If a robot's control fails, this block must stop the shoulder joint. The arm then brings 32 J, to be taken within 4° of travel.

Datum: the joint axis and the outer face of the reducer's flange, on which the block stands, centred on radius 66 mm. The flange is 11 thick. Two of its M5 screw places, 15° either side of the block's middle, are free for the block. The next ones, at ±45°, hold screws whose heads are 8.5 across and 5 high, and the block must end short of them. Two 8 mm dowels at ±30° pass through block and flange into the casting.

The arm carries a groove that sweeps over the block: 16 wide, centred on the same radius, its floor 21 above the flange. At each end two urethane pads, 13 wide and 7 thick, are stacked from 6 to 20 above the flange. They must bear on faces 36° from the middle. 1,200 a year.

32 J over 4° at radius 66 is a mean force of 32 / (0.066 × 0.07) = 7 kN. I take the peak as twice that, 14 kN. Two 8 mm dowels then see 14,000 / (2 × 50) = 140 MPa in shear, or 280 if play leaves one of them to carry it alone. That asks for hardened pins in a steel block, so the block is C45.

The outline is an arc 15 mm wide, laser cut from 20 mm plate. It clears the groove by 0.5 mm a side and 1 mm above. Both ends are milled down to feet 6 mm high, which leaves upright faces at ±36° for the pads to push on.

The dowel holes are reamed 0.02 under size, so the pins stay in the block. The two M5 screws are countersunk to lie flush, because the groove's floor passes 1 mm above them. Blackening protects the steel.

CAD program (build123d, mm):

```python
"""J2 stop."""

import math
from typing import NamedTuple
from build123d import *

class Cut(NamedTuple):
    """A machined feature along an axis, from its mouth to its floor.

    kind: face, pocket, teeth (size is an outline), recess, seat (a bored fit), counterbore, drill, ream, tap, tap through,
    or slot (between two points).
    """

    kind: str
    axis: str
    mouth: float
    floor: float
    size: object
    points: tuple = ((0, 0),)


class Reducer(NamedTuple):
    """A hollow strain wave unit: its flange seats on z = 0, its output looks up."""

    frame: int
    flange: float
    thick: float
    circle: float
    screw: int
    body: float
    depth: float
    face: float
    tail: float
    bore: float
    shaft: float
    output: float
    output_circle: float
    hub: float
    hub_circle: float
    hub_screw: int
    dowel: int


class Stop(NamedTuple):
    """A steel block on a reducer's flange, with a buffer on a foot at each side of its nose.

    angle, span, nose and buffer are degrees; so is overrun, how far past each limit a buffer is met. dowel is diameter and length.
    """

    angle: float
    span: float
    width: float
    foot: float
    height: float
    nose: float
    buffer: float
    buffer_thick: float
    overrun: float
    dowel: tuple


def polar(radius, angle, centre=(0, 0)):
    return centre[0] + radius * math.cos(math.radians(angle)), centre[1] + radius * math.sin(math.radians(angle))


LEAD_IN = 0.5
PIN_GRIP = 0.02
PITCHES = {3: 0.5, 4: 0.7, 5: 0.8, 6: 1, 10: 1.5, 12: 1, 16: 1, 20: 1.5}
CLEAR = {3: 3.4, 4: 4.5, 5: 5.5, 6: 6.6}
COUNTERSINK = 2.24  # ISO 10642: head over thread
SIZE_32 = Reducer(32, 147, 11, 132, 5, 115, 32.5, 25, -39.5, 36, 44, 97, 72, 50, 43, 4, 5)
SIZE_25 = Reducer(25, 115, 9, 102, 4, 90, 27.5, 21, -33.5, 29, 35, 76, 57, 42, 35.5, 3, 4)
SIZE_17 = Reducer(17, 84, 7, 74, 3, 64, 28.5, 20, -35.5, 19, 24, 54, 40, 31, 25, 3, 3)
REDUCERS = {"J1": SIZE_32, "J2": SIZE_32, "J3": SIZE_25, "J4": SIZE_17}
STOPS = {"J2": Stop(255, 68, 15, 6, 20, 72, 16, 7, 0.7, (8, 40)), "J3": Stop(285, 60, 11, 4, 12, 10, 24, 8, 1.5, (5, 20))}
STOP_SCREW, STOP_DOWEL = 15, 30  # degrees from the middle of the nose


def spot(side, level, point=(0, 0), angle=0):
    """The place on a face that looks toward side ("+Z", "-Y", ...): z out of the face, x turned by angle."""
    k = "XYZ".index(side[1])
    lift = lambda pair, third: (*pair[:k], third, *pair[k:])
    return Plane(lift(point, level), lift(polar(1, angle), 0), lift((0, 0), int(side[0] + "1"))).location


def lay(shape, axis, level):
    """An outline laid square to an axis; its coordinates are the other two, in their order."""
    return {"X": Plane.YZ.offset(level), "Y": Plane.XZ.offset(-level), "Z": Plane.XY.offset(level)}[axis] * shape


def hull(circles, inset=0):
    """The outline round circles (u, v, radius), listed anticlockwise."""
    circles = [(u, v, r - inset) for u, v, r in circles]
    if len(circles) == 1:
        return Face(Wire.make_circle(circles[0][2], Plane((*circles[0][:2], 0))))
    pairs = list(zip(circles, circles[1:] + circles[:1]))
    ways = [math.degrees(math.atan2(b[1] - a[1], b[0] - a[0]) - math.acos((a[2] - b[2]) / math.dist(a[:2], b[:2]))) for a, b in pairs]
    edges = []
    for (a, b), before, way in zip(pairs, ways[-1:] + ways, ways):
        edges.append(Edge.make_three_point_arc(*(polar(a[2], before + (way - before) % 360 * f, a) for f in (0, 0.5, 1))))
        edges.append(Edge.make_line(polar(a[2], way, a), polar(b[2], way, b)))
    return Face(Wire(edges))


def oblong(u0, u1, v0, v1, r):
    """The corner circles of a rounded rectangle."""
    return [(u1 - r, v0 + r, r), (u1 - r, v1 - r, r), (u0 + r, v1 - r, r), (u0 + r, v0 + r, r)]


def prism(face, axis, start, end):
    return Solid.extrude(lay(face, axis, start), spot("+" + axis, end - start).position)


def rod(d, axis, start, end, point=(0, 0), taper=0):
    """A cylinder along an axis; with taper it widens toward its end."""
    plane, length = Plane(spot(("+" if end > start else "-") + axis, start, point)), abs(end - start)
    return Solid.make_cone(d / 2, d / 2 + taper * length, length, plane) if taper else Solid.make_cylinder(d / 2, length, plane)


def machine(cuts):
    """Takes the machined features off the piece that is being built."""
    for kind, axis, mouth, floor, size, points in cuts:
        down = math.copysign(1, floor - mouth)
        if kind in ("face", "pocket", "teeth"):
            add(prism(size, axis, mouth, floor), mode=Mode.SUBTRACT)
            continue
        if kind == "slot":
            add(prism(hull([(*p, size / 2) for p in points]), axis, mouth, floor), mode=Mode.SUBTRACT)
            continue
        past = 2 * PITCHES[size] * down if kind == "tap through" else 0
        add([rod(size, axis, mouth, floor + past, p) for p in points], mode=Mode.SUBTRACT)
        if kind == "seat":
            add([rod(size, axis, mouth + LEAD_IN * down, mouth, p, 1) for p in points], mode=Mode.SUBTRACT)
        if kind == "ream":
            add([rod(round(size - 0.2, 1), axis, floor, floor + 0.5 * down, p) for p in points], mode=Mode.SUBTRACT)
        if kind == "tap":  # the drill goes two pitches deeper than the thread
            add([rod(size - PITCHES[size], axis, floor, floor + 2 * PITCHES[size] * down, p) for p in points], mode=Mode.SUBTRACT)


def stop_holes(joint, spread, angle=0, centre=(0, 0)):
    return [polar(REDUCERS[joint].circle / 2, angle + way * spread, centre) for way in (-1, 1)]


def stop_deck(joint):
    """The height on a stop at which its screws and pins lie flush: on a long nose, or on the feet of a short one."""
    stop = STOPS[joint]
    return stop.height if stop.nose > 2 * STOP_DOWEL else stop.foot


def arc_slot(radius, start, end, width, centre=(0, 0)):
    with BuildSketch(mode=Mode.PRIVATE) as slot:
        SlotArc(Edge.make_three_point_arc(*(polar(radius, a, centre) for a in (start, (start + end) / 2, end))), width)
    return slot.face()


def stop_steps(joint):
    """What is milled off a stop on each side of its nose."""
    stop, radius = STOPS[joint], REDUCERS[joint].circle / 2
    step = Rot(0, 0, stop.nose / 2) * hull(oblong(radius - 19, radius + 16, 0, 44, 7.5))
    return [Cut("pocket", "Z", stop.height, stop.foot, face) for face in (step, step.mirror(Plane.XZ))]


def stop_blank(joint):
    stop = STOPS[joint]
    return Plate(stop.height, arc_slot(REDUCERS[joint].circle / 2, -stop.span / 2, stop.span / 2, stop.width))


def stop_cuts(joint):
    return stop_steps(joint) + [Cut("ream", "Z", stop_deck(joint), -1, STOPS[joint].dowel[0] - PIN_GRIP, stop_holes(joint, STOP_DOWEL))]


class Plate(NamedTuple):
    """A flat piece: its outline, the openings in it, and its tapped holes by size."""

    thick: float
    edge: Face
    openings: list = ()
    threads: dict = {}


joint = "J2"

screw, blank = REDUCERS[joint].screw, stop_blank(joint)
with BuildPart() as block:
    add(prism(blank.edge, "Z", 0, blank.thick))
    machine(stop_cuts(joint))
    with Locations([(*p, stop_deck(joint)) for p in stop_holes(joint, STOP_SCREW)]):
        CounterSinkHole(CLEAR[screw] / 2, COUNTERSINK * screw / 2, counter_sink_angle=90)

result = block.part
```
